A milled metal keyboard case sounds hollow when the keys bottom out. I'd like something on its floor to deaden that, one per keyboard, 500 a year. The floor is a flat pocket of 385 x 118 mm with 6 mm corner radii. Soldered switch pins end 3.7 mm above it and must not be pushed on. A 3 mm hole in the floor, 38 mm to the right of the pocket's middle and 46 mm towards the rear, lets a pin reach a reset button; keep that path open. It's placed by hand and has to stay put when the keyboard is carried or turned over. Dry indoor use.

Soft foam, 3 mm thick, fills most of the gap and still leaves 0.7 mm under the pins. It comes with an adhesive back, so it stays down with no clips or glue pot.

At 381 x 114.3 mm it has nearly 2 mm to spare all round, enough to lay it by hand without it riding up the pocket's walls. The 6 mm corners match the pocket. The hole over the reset opening is 12 mm wide, so the pin's path stays clear even if the sheet goes in a little off.

A plain outline with one round hole can be stamped with a steel-rule die, which is cheap enough for 500 sheets a year.

CAD program (CadQuery, mm):

```python
"""Damping sheet."""

import cadquery as cq

PITCH = 19.05
B = "black"
ROWS = [[2] * 10,
        [2, *[B] * 16, 2],
        [2, 1.5, *[B] * 12, 1, 1.5, 2],
        [2, 1.75, *[B] * 11, 2, 1.25, 2],
        [1, 1.25, 2, *[B] * 10, 2, 1.25, 1.25, 1.25],
        [1, 1, 1, 1.75, 9, 1.75, 1, 1, 1, 1.5]]
FIELD_L, FIELD_W = sum(ROWS[0]) * PITCH, len(ROWS) * PITCH
POCKET_R = 6
RESET_AT = (38, 46)
FOAM_T, FOAM_HOLE_D = 3, 12

sheet = (
    cq.Workplane("XY")
    .box(FIELD_L, FIELD_W, FOAM_T, centered=(True, True, False))
    .edges("|Z")
    .fillet(POCKET_R)
    .faces(">Z")
    .workplane(origin=(0, 0, 0))
    .pushPoints([RESET_AT])
    .hole(FOAM_HOLE_D)
)

result = sheet
```
